The part is the shaft of a drone's direct-drive motor, in which the outer bell turns. Let z rise along the axis from the motor's underside.

Two 6003 ball bearings (17 mm bore) sit at z = 0 to 10 and 22 to 32, with a spacer sleeve between their inner rings. The bell rests on the upper inner ring. It is die-cast in aluminium A380 and has an 18 mm bore from z = 32 to its top face at z = 42, in a hub 28 mm across. The propeller hub is screwed to that top face and has a round hole, 22.1 mm wide, through its 4 mm floor, by which the shaft should centre it. From below, a 22 mm washer and an M6 screw must clamp both inner rings.

The propeller pulls upward with up to 373 N. Its torque goes from the magnets through the bell to the hub, and so doesn't pass through the shaft. The motor stands in rain and spray. Quantity: 12,000 a year.

As no torque passes through it, the shaft only has to centre the bell and carry the pull. Stainless 303 is strong enough, cuts freely and resists the spray; the piece is turned from bar and passivated.

The pull sets its layout. A head, 22 mm across and 3 mm high, lies on top of the bell, so that the bell lifts against a shoulder and not against its press fit. The same head centres the propeller hub and ends 1 mm below the top of its floor. At the other end is an M6 thread, 14 mm deep. The screw sees 373 N on 20 mm², 19 MPa, besides its preload.

The bearing length is a close 17 mm. Above z = 32.5 it widens to 18 r6 (18.023 to 18.034 mm, modelled at 18.028), a light press fit in the bell, and the taper between them starts the press. A heavy press would overstrain the bell: 0.06 mm on 18 mm takes its hub to about 240 MPa (von Mises), and A380 yields at about 160. With r6 in an H7 bore the press is at most 0.034 mm, which keeps the hub below 150 MPa; the press need only centre the bell, as head and screw hold it. The bell's designer is asked to hold its bore to 18 H7 (18.000 to 18.018 mm), which leaves at least 0.005 mm of press. The lower end stops at z = 0.3, so the washer clamps the inner ring and not the shaft.

The model, in CadQuery:

```python
"""Motor shaft."""

import math
import cadquery as cq

BASE_H = 32
BEARING_D = 17
SHAFT_D = BEARING_D + 0.001
BELL_TOP = 42
SHAFT_HEAD, SHAFT_HEAD_H, SHAFT_END, SHAFT_THREAD, BELL_BORE, BELL_PRESS = 22, 3, 0.3, 14, 18, 0.028  # the middle of r6, in an H7 bore
PITCH = {3: 0.5, 4: 0.7, 5: 0.8, 6: 1, 8: 1.25, 10: 1.5}


def tan(degrees):
    return math.tan(math.radians(degrees))


def turned(profile):
    """Revolves a profile (radius, z) about z."""
    return cq.Workplane("XZ").polyline(profile).close().revolve(360, (0, 0), (0, 1))


def tapped(size, depth):
    """A drilled hole with its point, up from the origin; the thread at the major diameter."""
    pitch = PITCH[size]
    r = round(size - pitch + 0.001, 1) / 2
    drilled = depth + 3 * pitch
    return turned([(0, -1), (size / 2, -1), (size / 2, depth), (r, depth), (r, drilled), (0, drilled + r / tan(59))])


SHAFT_BORE = tapped(6, SHAFT_THREAD).translate((0, 0, SHAFT_END))

r, seat, head, top = SHAFT_D / 2, (BELL_BORE + BELL_PRESS) / 2, SHAFT_HEAD / 2, BELL_TOP + SHAFT_HEAD_H
shaft = turned([
    (0, SHAFT_END), (r - 0.5, SHAFT_END), (r, SHAFT_END + 1), (r, BASE_H + 0.5), (seat, BASE_H + 2),
    (seat, BELL_TOP), (head, BELL_TOP), (head, top - 0.5), (head - 0.5, top), (0, top),
]).cut(SHAFT_BORE)

result = shaft
```
